Design the landing leg for one side of a 400 g racing quadcopter. It stands under a straight frame rail, and the same piece should serve left and right.

Datum: the rail's axis, at the leg's middle.

- Rail: 8.5 mm round, with 45 degree flanks down to a flat 4.8 mm wide, 3.6 mm below the axis. It is straight for 23.5 mm forward of the middle and 33.5 mm behind it; beyond, it bends outward at a radius of 6 mm.
- Ground: 40 mm below the axis.
- Pilot holes, 2.3 mm, enter the rail 22 mm either side of the middle, from its inner underside, 35 degrees from vertical, for 2.9 x 9.5 mm tapping screws.
- A rubber cord's anchor stands on the rail's inner side, 5 mm off the middle; with its cord it reaches 5.6 mm below the axis.
- 25 N sideways at the ground must do no harm. At around twice that, the leg must fail before the rail.
- Grass, grit, and 60 °C in storage.
- 100 a year.

The leg is a sacrificial piece, so its strength is set from both sides. It is a flat loop, 76 mm long at the foot over its rounded corners and 36 mm at the top, leaning 15 degrees outward for a wider stance.

Two legs about 3.7 mm wide and 5.5 mm thick carry a side load some 33 mm below their shoes. With chamfered edges, their section modulus is 34 mm³ together. At 25 N that is 25 x 33 / 34 = 24 MPa. At 50 N it is 49 MPa, about what PETG stands, so the legs should go first.

Printing it on its inner face runs the strands round the loop, so the legs do not bend across their layers.

A shoe at the top of each leg fits the rail's flat and inner flank and takes one screw, with a recess for its head. The front shoe runs 3 mm past the straight, where the rail's flank bends away from it by up to 0.5 mm; the other 9.5 mm of its length bear fully. The thin top bar sits low enough to pass under the cord's anchor. The sole is cut level, to stand flat in spite of the lean. The loop is symmetric end to end, so one shape fits both sides.

CAD program (build123d, mm):

```python
"""Skid. A flat loop that leans outward; y runs up it. A blow from the side breaks it before the rail, and two screws renew it."""

import math
from build123d import *

BASE = (Align.CENTER, Align.CENTER, Align.MIN)
HANG = (Align.CENTER, Align.CENTER, Align.MAX)
SIDES = (-1, 1)
RING_Z = 40
ROD_D = 8.5
ROD_FLAT = 3.6  # from the rod's centre down to the flat that it is printed on
ROD_FLAT_HALF = ROD_D * math.sqrt(0.5) - ROD_FLAT
SKID_LEAN = 15
SKID_T = 5.5
SKID_FOOT, SKID_TOP = 40, 18  # half lengths
WINDOW_FOOT, WINDOW_TOP = 33.5, 15
SKID_BAR, SKID_TOP_BAR, SKID_DROP = 3.6, 2.4, 4.6  # the top bar passes under the cleat
SKID_BACK = 7.8  # its inner face
SHOE_X, SHOE_Y, SHOE_OUT = (14, 26.5), (-7.4, -1), 1.4  # at the top of each leg, a shoe takes the rail's flat and inner flank
SKID_SCREW_X, SKID_SCREW_TILT, SKID_SCREW_SEAT = 22, 35, 7.7  # a screw goes up through each shoe toward the rail's axis
SKID_H = (RING_Z - (SKID_BACK - SKID_T / 2) * math.sin(math.radians(SKID_LEAN))) / math.cos(math.radians(SKID_LEAN))
TAPPING_HEAD = 5.6
TAPPING_CLEAR = 3.3


def rod_section():
    """Round, with 45 degree flanks down to a flat."""
    k = ROD_D / 2 * math.sqrt(0.5)
    with BuildSketch() as section:
        with BuildLine():
            ThreePointArc((k, -k), (0, ROD_D / 2), (-k, -k))
            Polyline((-k, -k), (-ROD_FLAT_HALF, -ROD_FLAT), (ROD_FLAT_HALF, -ROD_FLAT), (k, -k))
        make_face()
    return section.sketch


def shoe_seats():
    """Where a skid's two screws bear, in its own frame."""
    return [Pos(s * SKID_SCREW_X, 0) * Rot(90 + SKID_LEAN + SKID_SCREW_TILT, 0, 0) * Pos(0, 0, SKID_SCREW_SEAT) for s in SIDES]


top, under = -SKID_DROP, -SKID_DROP - SKID_TOP_BAR
level = Rot(SKID_LEAN - 90, 0, 0)
with BuildPart() as skid:
    with BuildSketch(Plane.XY.offset(-SKID_BACK)) as loop:
        Polygon((-SKID_FOOT, -SKID_H), (SKID_FOOT, -SKID_H), (SKID_TOP, top), (-SKID_TOP, top), align=None)
        fillet(loop.vertices().group_by(Axis.Y)[0], 2.5)
        with BuildSketch(mode=Mode.SUBTRACT) as window:
            Polygon((-WINDOW_FOOT, SKID_BAR - SKID_H), (WINDOW_FOOT, SKID_BAR - SKID_H), (WINDOW_TOP, under), (-WINDOW_TOP, under), align=None)
            fillet(window.vertices(), 1)
    extrude(amount=SKID_T)
    chamfer(skid.edges().group_by(Axis.Z)[0], 0.4)
    chamfer(skid.edges().group_by(Axis.Z)[-1], 0.7)
    with BuildSketch(Plane.YZ.offset(SHOE_X[0])):
        Polygon((SHOE_Y[1], -SKID_BACK), (SHOE_Y[1], SHOE_OUT), (under + 0.5, SHOE_OUT), (SHOE_Y[0], SKID_T - SKID_BACK), (SHOE_Y[0], -SKID_BACK), align=None)
    shoe = extrude(amount=SHOE_X[1] - SHOE_X[0], dir=(1, 0, 0))
    mirror(shoe, about=Plane.YZ)
    extrude(level * Plane.YZ.location * rod_section(), SKID_FOOT, both=True, mode=Mode.SUBTRACT)
    with Locations(*shoe_seats()):
        Cylinder(TAPPING_CLEAR / 2, SKID_SCREW_SEAT, align=HANG, mode=Mode.SUBTRACT)
        Cylinder(TAPPING_HEAD / 2 + 0.2, SKID_BACK, align=BASE, mode=Mode.SUBTRACT)
    split(bisect_by=Plane(level * Pos(0, 0, -RING_Z)))  # the sole lies flat on the floor

result = skid.part
```
